This cover closes a servo's gear train, carries the upper ends of its axes and mounts the servo. Datum: centre of the 40 x 20 mm case top it stands on, z up; keep below z = 17.

Output axis at x = 10: bearing 10 mm across, z 11.9 to 14.9, 170 N; above it a 0.8 mm ring sealing a 6 mm shaft. Bushes, 3.6 mm across and 2.1 mm long, start at z = 11.8 at x = -1 (176 N) and x = -10. A 2 mm centre pin rises through the bush at x = -1 to z = 14.2.

A 2 mm pin on the output gear, radius 5.6, top at z = 11.6, must stop 95° either side of +x, at 241 N. That gear's radius is 8.33, its top at z = 9.3; another, radius 7.24 at x = -1, turns from there to z = 11.6.

Thread-forming 2 mm screws rise at (±17.4, ±7.3) to z = 9.1. M1.6 x 18 screws go down at (4.1, ±7.6) to z = -4.4. A deck, 37.2 x 17.2 mm at its foot at z = -0.8, with 2° draft, stands up to z = 2.2 inside. A 0.8 mm gasket lies round it.

The customer's rail is at z = 5.3, with grommets of 4.5 mm on 49 x 10 mm. Splash-proof, white, 12,000 a year.

One piece has to be housing, mount and bearing plate, so it is moulded in glass-filled nylon, PA6-GF30. The mould parts under the mounting tabs, with 0.5° draft either way. The roof is about 1.2 mm thick, 1.5 mm under the label, and the side walls about 1.4 mm.

As moulded, the seats for the bearing, shaft ring and bushes would not line up well enough for gears. They are left with stock and sized in one holding. The bearing's boss is 12.6 mm across, which leaves 1.3 mm round the ring.

Eight ribs grip the deck's edge and centre the cover on it. Corner posts give the 2 mm screws nearly 7 mm of thread. The lugs that stop the pin are hollowed to its radius, so it bears on a face and not on a line, and they are braced against the M1.6 screws' bosses.

The tabs are 2.6 mm thick with a sloping rib at each root, and their 4.5 mm holes are open to the end. A rebate 0.62 mm deep squeezes the gasket.

The model, in CadQuery:

```python
"""Gear cover. stock: what the mould leaves in the seats of the bearing, the shaft ring and the bushes, which are sized in one holding."""

import cadquery as cq
from math import copysign, radians, tan

LENGTH, WIDTH, HEIGHT, CORNER_R = 40, 20, 37, 1.5
BASE_H, CASE_H = 4.3, 16
CASE_TOP = BASE_H + CASE_H
DRAFT, WALL, LEAD_IN, INSIDE_R = 0.5, 1.2, 0.3, 0.35
OUTPUT_X = 10
LONG_X, LONG_Y = 17.4, 7.3  # the four long screws
TOP_X, TOP_Y = 4.1, 7.6  # the two top screws
CORNERS = [(sx * LONG_X, sy * LONG_Y) for sx in (1, -1) for sy in (1, -1)]
TOP_SPOTS = [(TOP_X, TOP_Y), (TOP_X, -TOP_Y)]


def gear_pair(module, pinion, wheel, shift):
    return (module, pinion, shift), (module, wheel, -shift)


SECOND_PINION, THIRD_WHEEL = gear_pair(0.4, 10, 35, 0.4)
THIRD_PINION, OUTPUT_WHEEL = gear_pair(0.5, 12, 32, 0.35)


def pitch_r(gear):
    module, teeth, shift = gear
    return module * teeth / 2


def tip_r(gear):
    module, teeth, shift = gear
    return pitch_r(gear) + module * (1 + shift)


CENTRE_X = OUTPUT_X - pitch_r(OUTPUT_WHEEL) - pitch_r(THIRD_PINION)
SECOND_X = CENTRE_X - pitch_r(THIRD_WHEEL) - pitch_r(SECOND_PINION)
FLOAT, GRIP = 0.05, 0.02  # end float, interference of a press fit
PIN_D = 2
CENTRE_PIN_L = 15
GEARS_TOP = 11.7
OUTPUT_Z = 3.2
SKIRT_H = 2.2
OUTPUT_FACE = 3.9
OUTPUT_FLOAT = 0.1
WHEEL_TOP = OUTPUT_Z + SKIRT_H + OUTPUT_FACE
BEARING_D, BEARING_W = 10, 3
UPPER_Z = 11.9
RELIEF_H = 0.2  # shoulders touch one ring only
STOP_R = 5.6
STOP_ANGLE = 95
BUSH_D = 3.6
BUSH_L = 2.1
BUSH_Z = GEARS_TOP + 2 * FLOAT
COVER_H = HEIGHT - CASE_TOP
SHOULDER_Z, SHOULDER_R = 13.7, 0.6
FIELD_Z, FIELD_END, FIELD_W, FIELD_CORNER, FIELD_SLOPE, FIELD_R = 14.9, -17, 17.2, 1.3, 12, 0.3
STEP_D, STEP_R = (16, 14.2, 12.1), 0.35
DOME_D, DOME_Z = 5.5, 15.8
PAD_END, PAD_H = -3.8, 0.4  # the raised pad that carries the label's seat
LABEL_X, LABEL_L, LABEL_W, LABEL_R, LABEL_DEPTH = -10.1, 11, 15, 1, 0.1
SHAFT_HOLE_D, TOP_SEAT_D, TOP_SEAT_Z = 6.2, 3.3, 13.6
TAB_Z, TAB_T, TAB_SPAN, TAB_W, TAB_R, TAB_EDGE_R = 5.3, 2.6, 54.6, 18.8, 0.9, 0.3
MOUNT_L, MOUNT_W, MOUNT_D, MOUNT_SLOT = 49, 10, 4.5, 2.7
RIB_T, RIB_L, RIB_H, RIB_TOE = 1.3, 3.5, 2.9, 0.5
ROOM_L, ROOM_W, ROOM_R = 37.3, 17.3, 0.5
POST_R, PILOT_D, PILOT_TOP = 1.7, 1.7, 11.7  # corner posts for the long screws
BEARING_BOSS_D, BUSH_BOSS_D, SEAT_BOSS_D, LIP_T = 12.6, 5.8, 5.2, 0.8
BEARING_BOSS_Z = UPPER_Z + RELIEF_H  # the longest stop pin that ISO 8752 allows passes under this boss
REGISTER_X, REGISTER_Y, REGISTER_W, REGISTER_GRIP = 14, 3.8, 2, 0.03  # eight ribs that centre the cover on the deck's edge
LUG_W, LUG_L, LUG_R, LUG_NOSE, LUG_Z = 2.2, 4.5, 4.6, 0.5, WHEEL_TOP + LEAD_IN  # stop lugs
DECK_L = 37.2
DECK_W = 17.2
DECK_Z = -0.8
DECK_H = 2.2
CAST_DRAFT = 2
LONG_HOLE_D = 2.2
GROOVE_L = 39
GROOVE_W = 19
GROOVE_R = 1.3
GROOVE_H = 0.62
SEAL_GROOVE_D = 7.42
TOP_HOLE_D = 1.7


def level(z):
    return cq.Workplane("XY", origin=(0, 0, z))


def rounded(length, width, r):
    return cq.Sketch().rect(length, width).vertices().fillet(r)


def field_outline(z, inset=0):
    """The raised field of the cover: square at the label's end, round about the output."""
    r = FIELD_W / 2 - inset
    return (
        level(z)
        .moveTo(OUTPUT_X, -r)
        .threePointArc((OUTPUT_X + r, 0), (OUTPUT_X, r))
        .lineTo(FIELD_END + inset + FIELD_CORNER, r)
        .tangentArcPoint((-FIELD_CORNER, -FIELD_CORNER))
        .lineTo(FIELD_END + inset, FIELD_CORNER - r)
        .tangentArcPoint((FIELD_CORNER, -FIELD_CORNER))
        .close()
    )


stock = 0

step_h = (COVER_H - FIELD_Z) / len(STEP_D)
swell = 2 * TAB_Z * tan(radians(DRAFT))  # the mould parts under the tabs

mouth = MOUNT_W / 2 + MOUNT_SLOT
plan = (
    rounded(TAB_SPAN, TAB_W, TAB_R)
    .reset()
    .rarray(MOUNT_L, MOUNT_W, 2, 2)
    .circle(MOUNT_D / 2, mode="s")
    .reset()
    .rarray(TAB_SPAN, MOUNT_W, 2, 2)
    .rect(TAB_SPAN - MOUNT_L, MOUNT_SLOT, mode="s")
    .reset()
    .vertices(cq.selectors.BoxSelector((-TAB_SPAN, -mouth, -1), (TAB_SPAN, mouth, 1)))
    .fillet(TAB_EDGE_R + 0.1)
    .reset()
)
tabs = (
    level(TAB_Z)
    .placeSketch(plan)
    .extrude(TAB_T, taper=2 * DRAFT)
    .faces(">Z")
    .edges()
    .fillet(TAB_EDGE_R)
)

root, toe, foot = LENGTH / 2 - LEAD_IN, LENGTH / 2 + RIB_L, TAB_Z + TAB_T
ribs = (
    cq.Workplane("XZ")
    .polyline([(root, foot), (toe, foot), (toe - LEAD_IN, foot + RIB_TOE), (root, foot + RIB_H)])
    .close()
    .extrude(RIB_T / 2, both=True)
    .edges("#Y")
    .filter(lambda e: e.Center().x > root + 0.1 and e.Center().z > foot + 0.1)
    .fillet(TAB_EDGE_R)
    .mirror("YZ", union=True)
)

room = (
    level(0)
    .placeSketch(rounded(ROOM_L, ROOM_W, ROOM_R))
    .extrude(SHOULDER_Z - WALL, taper=DRAFT)
    .faces(">Z")
    .edges()
    .fillet(INSIDE_R)
)
room = room.union(
    field_outline(SHOULDER_Z - WALL, WALL)
    .extrude(FIELD_Z - SHOULDER_Z, taper=FIELD_SLOPE)
    .faces(">Z")
    .edges()
    .fillet(INSIDE_R)
)
# Corner posts for the long screws, and the ribs that grip the deck's edge
reach = WIDTH / 2 - POST_R
for x, y in CORNERS:
    room = room.cut(
        cq.Workplane("XY", origin=(x + copysign(reach, x), y + copysign(reach, y), DECK_H + 2 * FLOAT))
        .placeSketch(rounded(WIDTH, WIDTH, POST_R))
        .extrude(FIELD_Z, taper=-DRAFT)
    )
inset = (GROOVE_H - DECK_Z) * tan(radians(CAST_DRAFT)) + REGISTER_GRIP
register_top = REGISTER_W + 2 * FIELD_Z * tan(radians(CAST_DRAFT))
end_x = (DECK_L + REGISTER_W) / 2 - inset
side_y = (DECK_W + REGISTER_W) / 2 - inset
for sx in (1, -1):
    for sy in (1, -1):
        for x, y in ((sx * REGISTER_X, sy * side_y), (sx * end_x, sy * REGISTER_Y)):
            room = room.cut(
                cq.Workplane("XY", origin=(x, y, GROOVE_H))
                .rect(REGISTER_W, REGISTER_W)
                .workplane(offset=FIELD_Z)
                .rect(register_top, register_top)
                .loft(ruled=True)
            )
# Bosses of the top screws; braced against them, the lugs in whose hollow ends the output gear's pin stops
lug_h = FIELD_Z - LUG_Z
stops = (
    cq.Workplane("XY", origin=(OUTPUT_X, 0, LUG_Z))
    .moveTo(LUG_R, LUG_NOSE)
    .rect(LUG_W, LUG_L, centered=False)
    .extrude(lug_h)
    .moveTo(LUG_R, LUG_NOSE)
    .rect(WIDTH / 2 - LUG_R, WALL, centered=False)
    .extrude(lug_h)
    .moveTo(STOP_R, 0)
    .circle(PIN_D / 2 + GRIP)
    .cutBlind(lug_h)
    .rotate((OUTPUT_X, 0, 0), (OUTPUT_X, 0, 1), STOP_ANGLE)
)
lugs = (
    level(LUG_Z)
    .moveTo(TOP_X, TOP_Y + POST_R)
    .slot2D(4 * POST_R, 2 * POST_R, 90)
    .extrude(lug_h)
    .union(stops)
)
for x, r in ((CENTRE_X, tip_r(THIRD_WHEEL) + LEAD_IN), (OUTPUT_X, BEARING_D / 2 + RELIEF_H / 2)):
    lugs = lugs.cut(level(LUG_Z).moveTo(x, 0).circle(r).extrude(lug_h))
room = room.cut(lugs.mirror("XZ", union=True))
# Bosses of the upper bearing, the two bushes and the top screws' seats
room = (
    room.cut(level(BEARING_BOSS_Z).moveTo(OUTPUT_X, 0).circle(BEARING_BOSS_D / 2).extrude(BEARING_W))
    .cut(
        level(UPPER_Z + FLOAT)
        .pushPoints([(CENTRE_X, 0), (SECOND_X, 0)])
        .circle(BUSH_BOSS_D / 2)
        .extrude(BEARING_W)
    )
    .cut(level(UPPER_Z + FLOAT).pushPoints(TOP_SPOTS).circle(SEAT_BOSS_D / 2).extrude(BEARING_W))
)

# The field steps down from the label's pad toward the output
top, brink = FIELD_Z + PAD_H, PAD_END - PAD_H
step = (
    cq.Workplane("XZ")
    .polyline([(FIELD_END, top), (brink, top), (PAD_END, FIELD_Z), (LENGTH, FIELD_Z), (LENGTH, COVER_H), (FIELD_END, COVER_H)])
    .close()
    .extrude(WIDTH, both=True)
    .edges("|Y")
    .filter(lambda e: brink - 0.01 < e.Center().x < PAD_END + 0.01)
    .fillet(FIELD_R)
)
field = (
    field_outline(SHOULDER_Z)
    .extrude(FIELD_Z + PAD_H - SHOULDER_Z, taper=FIELD_SLOPE)
    .cut(step)
    .faces()
    .filter(lambda f: 0 < f.normalAt().z < 0.5)
    .edges()
    .filter(lambda e: e.Center().z > FIELD_Z - 0.01)
    .fillet(FIELD_R)
)

cover = (
    level(TAB_Z)
    .placeSketch(rounded(LENGTH + swell, WIDTH + swell, CORNER_R))
    .extrude(SHOULDER_Z - TAB_Z, taper=DRAFT)
    .faces(">Z")
    .edges()
    .fillet(SHOULDER_R)
)
cover = cover.union(
    level(0).placeSketch(rounded(LENGTH, WIDTH, CORNER_R - swell / 2)).extrude(TAB_Z, taper=-DRAFT)
)
cover = (
    cover.union(field)
    .edges(
        cq.selectors.BoxSelector(
            (FIELD_END - 0.1, -FIELD_W / 2 - 0.1, SHOULDER_Z - 0.1),
            (OUTPUT_X + FIELD_W / 2 + 0.1, FIELD_W / 2 + 0.1, SHOULDER_Z + 0.1),
            boundingbox=True,
        )
    )
    .fillet(FIELD_R)
)
# Three steps round the output, and the boss over the centre pin
for k, d in enumerate(STEP_D):
    cover = cover.union(
        level(FIELD_Z + k * step_h)
        .moveTo(OUTPUT_X, 0)
        .circle(d / 2)
        .extrude(step_h)
        .faces(">Z")
        .edges()
        .fillet(STEP_R)
    )
cover = cover.union(
    level(FIELD_Z)
    .moveTo(CENTRE_X, 0)
    .circle(DOME_D / 2)
    .extrude(DOME_Z - FIELD_Z)
    .faces(">Z")
    .edges()
    .fillet(STEP_R)
)
cover = cover.cut(
    cq.Workplane("XY", origin=(LABEL_X, 0, FIELD_Z + PAD_H - LABEL_DEPTH))
    .placeSketch(rounded(LABEL_L, LABEL_W, LABEL_R))
    .extrude(LABEL_DEPTH)
)
cover = (
    cover.union(tabs)
    .edges("|Y")
    .filter(lambda e: abs(e.Center().z - TAB_Z - TAB_T) < 0.01 and abs(abs(e.Center().x) - LENGTH / 2) < LEAD_IN)
    .fillet(TAB_EDGE_R)
)
cover = cover.union(ribs).cut(room)
# Rebate for the upper gasket
cover = cover.cut(level(0).placeSketch(rounded(GROOVE_L, GROOVE_W, GROOVE_R)).extrude(GROOVE_H))
# Seats of the bearing, the shaft ring and the bushes, each with a lead-in
seat, seal, shoulder, lip = BEARING_D / 2, SEAL_GROOVE_D / 2, UPPER_Z + BEARING_W + OUTPUT_FLOAT, COVER_H - LIP_T
cover = cover.cut(
    cq.Workplane("XZ", origin=(OUTPUT_X, 0, 0))
    .polyline([
        (0, BEARING_BOSS_Z), (seat + RELIEF_H, BEARING_BOSS_Z), (seat - stock, BEARING_BOSS_Z + RELIEF_H + stock), (seat - stock, shoulder),
        (seal + RELIEF_H, shoulder), (seal - stock, shoulder + RELIEF_H + stock), (seal - stock, lip),
        (SHAFT_HOLE_D / 2, lip), (SHAFT_HOLE_D / 2, COVER_H), (0, COVER_H),
    ])
    .close()
    .revolve(360, (0, 0, 0), (0, 1, 0))
)
for x in (CENTRE_X, SECOND_X):
    cover = cover.cut(level(BUSH_Z).moveTo(x, 0).circle(BUSH_D / 2 - GRIP - stock).extrude(BUSH_L))
    cover = cover.cut(
        cq.Workplane(obj=cq.Solid.makeCone(BUSH_D / 2 + LEAD_IN, BUSH_D / 2 - LEAD_IN, 2 * LEAD_IN, cq.Vector(x, 0, BUSH_Z)))
    )
cover = cover.cut(
    level(BUSH_Z).moveTo(CENTRE_X, 0).circle(LONG_HOLE_D / 2).extrude(DECK_Z + CENTRE_PIN_L + LEAD_IN - BUSH_Z)
)
# Screw holes
for x, y in CORNERS:
    cover = cover.cut(
        cq.Workplane(obj=cq.Solid.makeCone(PILOT_D / 2 + FLOAT, PILOT_D / 2 - FLOAT, PILOT_TOP - DECK_H, cq.Vector(x, y, DECK_H)))
    )
cover = cover.cut(level(TOP_SEAT_Z).pushPoints(TOP_SPOTS).circle(TOP_SEAT_D / 2).extrude(COVER_H - TOP_SEAT_Z))
cover = cover.cut(level(LUG_Z).pushPoints(TOP_SPOTS).circle(TOP_HOLE_D / 2).extrude(TOP_SEAT_Z - LUG_Z))

result = cover
```
